Three wrist joints of a collaborative robot each need a cover over their electronics, 12,000 a year in all. Heights are from the axis of the housing's side port, which points to 0°. The housing is 90 mm in diameter, and its open rim slopes at 22°: 27 mm high in the middle, highest at the port. On the rim lies a foam gasket, 3.5 mm wide and 3 mm thick, which seals when squeezed to 2 mm. Three pillars with M3 threads stand 37 mm from the centre, at 60° and 300° with tops at 48 mm, and at 180° with its top at 43 mm. They take M3 x 8 button head screws, each with a seal under its head that keeps water out of its hole. Wires and a release knob reach up to 50 mm near the middle. The cover must keep out dust and splashes (IP54), come off for service, and be harmless to a person it bumps into.

People will touch this cover, so it should have no hard corners and should give a little. PC-ABS is tough and, at 12,000 a year, moulds cheaply with its colour in it.

It is a drum with a 2.2 mm wall under a shallow, tilted dome, 54 mm high in the middle, which clears the wires. The upper edge is rounded to 7 mm, and the sides have 1.5° of draft.

Round the slanted rim runs a rounded lip, 2.6 mm proud of the housing's radius. It hangs 0.5 mm below the rim and hides the gasket from direct splashes. Opposite the port its lower outer edge narrows to 68° and would scratch a hand if it were sharp, so that edge is rounded to 1 mm, and the mouths of the screw pockets to 0.5 mm. The mould parts where the lip's lower round meets its side, so the joint line runs round the lip about 1 mm above its lower edge.

The three screws sit in pockets open to the side, about 7 mm wide at the seat and widening outward so that the mould releases. Each pocket's floor is 2.2 mm thick and rests on its pillar. The pillars, not the screw torque, therefore set the gasket's 2 mm.

The part in CadQuery (millimetres):

```python
"""Small cap."""

from math import cos, radians, sin, tan
import cadquery as cq

CLEAR = {2: 2.2, 3: 3.4, 4: 4.5, 5: 5.5, 6: 6.6, 8: 9, 12: 13.5}
PLATE = 5  # cooling plate
GASKET = 2
CAP_SKIRT = 0.5
CAP_WALL = 2.2
CAP_LIP = 2.6
CAP_DRAFT = 1.5
CAP_TILT = 5
CAP_DOME = 1.5
POCKET_D = 7
LIP_ROUND, MOUTH_ROUND = 1, 0.5  # of the lip's lower outer edge; of the screw pockets' mouths


class Size:
    """The sizes of a joint module. z runs from the housing's output face toward the cap; the port points along x.
    Only rim and crown are heights above the port's axis, where the cap itself has its z = 0."""

    def __init__(self, r, wall, rise, crown, rim, slant, corner, cap_screws, pillars, gear_top, motor_long):
        self.r, self.rise, self.crown, self.rim, self.slant, self.corner = r, rise, crown, rim, slant, corner
        self.cap_screws, self.pillars = cap_screws, pillars
        floor_top = gear_top + 1.5 + wall
        stator_z = floor_top + 2
        self.deck = stator_z + motor_long + 3
        self.pillar_r = r - wall - 4


SMALL = Size(r=45, wall=4, rise=60, crown=54, rim=27, slant=22, corner=7, cap_screws=(60, 180, 300), pillars=(40, 35, 40), gear_top=29.5, motor_long=23)
LOW = (True, True, False)


def polar(r, angle):
    return (r * cos(radians(angle)), r * sin(radians(angle)))


def rod(d, z0, z1, at=((0, 0),)):
    return cq.Workplane("XY", origin=(0, 0, z0)).pushPoints(at).circle(d / 2).extrude(z1 - z0)


def rim_plane(j):
    """The slanted face between housing and cap, about the port's axis."""
    c, s = cos(radians(j.slant)), sin(radians(j.slant))
    return cq.Plane(origin=(0, 0, j.rim), xDir=(c, 0, s), normal=(-s, 0, c))


def cap_seat(j, angle):
    """Height of a cap screw's seat above the port's axis."""
    return j.deck + PLATE + j.pillars[j.cap_screws.index(angle)] + CAP_WALL - j.rise


def cap_body(j, wall=0):
    """A drafted drum under a shallow, tilted dome; with a wall, the room in it."""
    foot = j.r + j.rim * tan(radians(CAP_DRAFT)) - wall
    drum = cq.Workplane(obj=cq.Solid.makeCone(foot, foot - 2 * j.r * tan(radians(CAP_DRAFT)), 2 * j.r))
    reach = 1.2 * j.r
    top = cq.Plane(
        origin=(0, 0, j.crown - wall),
        xDir=(cos(radians(CAP_TILT)), 0, sin(radians(CAP_TILT))),
        normal=(0, -1, 0),
    )
    above = (
        cq.Workplane(top)
        .bezier([(0, 0), (reach / 2, 0), (reach, -CAP_DOME * (reach / j.r) ** 2)])
        .lineTo(reach, 2 * j.r)
        .lineTo(0, 2 * j.r)
        .close()
        .revolve(360, (0, 0), (0, 1))
    )
    return (
        drum.cut(above)
        .edges()
        .filter(lambda e: e.Length() > j.r * 1.5 and e.Center().z > j.rim)
        .fillet(j.corner - wall)
    )


def between(j, low, high):
    """What lies between two planes parallel to the rim."""
    return cq.Workplane(rim_plane(j)).workplane(offset=low).box(4 * j.r, 4 * j.r, high - low, centered=LOW)


def cap_lip(j, r, low, high, edge=0):
    piece = rod(2 * r, -j.r, 2 * j.r).intersect(between(j, low, high))
    if edge:
        piece = piece.faces(">Z").edges().fillet(edge)
        piece = piece.faces("<Z").edges().fillet(LIP_ROUND)
    return piece


def screw_slot(j, angle, floor, d):
    """A drafted slot around a cap screw, open to the side; d is its width at the top."""
    return (
        cq.Workplane("XY", origin=(0, 0, floor + 16))
        .transformed(rotate=(0, 0, angle))
        .center(j.pillar_r + 5, 0)
        .slot2D(10 + d, d)
        .extrude(-16, taper=2)
    )


def shared_edges(piece, *skins):
    """The edges of a piece that lie on all the given shells."""

    def on_all(e):
        middle = cq.Vertex.makeVertex(*e.positionAt(0.5).toTuple())
        return all(skin.distance(middle) < 0.005 for skin in skins)

    return piece.edges().filter(on_all)


def cap_outside(j):
    piece = cap_body(j).intersect(between(j, GASKET, 2 * j.r))
    for angle in j.cap_screws:
        pocket = screw_slot(j, angle, cap_seat(j, angle), POCKET_D + 1.1)  # screw pocket, open to the side
        skins = piece.shells().val(), pocket.shells().val()
        piece = shared_edges(piece.cut(pocket), *skins).fillet(MOUTH_ROUND)
    return piece.union(cap_lip(j, j.r + CAP_LIP, -CAP_SKIRT, GASKET + CAP_WALL, 1.9))


def cap_inside(j):
    piece = cap_body(j, CAP_WALL)
    for angle in j.cap_screws:
        piece = piece.cut(screw_slot(j, angle, cap_seat(j, angle) - CAP_WALL, POCKET_D + 4.9))  # boss, tied to the wall
    piece = piece.intersect(between(j, 0, 2 * j.r))
    piece = piece.union(cap_lip(j, j.r + 0.5, -CAP_SKIRT, GASKET))
    for angle in j.cap_screws:
        seat = cap_seat(j, angle)
        piece = piece.union(rod(CLEAR[3], seat - CAP_WALL - 0.5, seat, at=[polar(j.pillar_r, angle)]))
    return piece


def cap(j):
    return cap_outside(j).cut(cap_inside(j))


result = cap(SMALL)
```
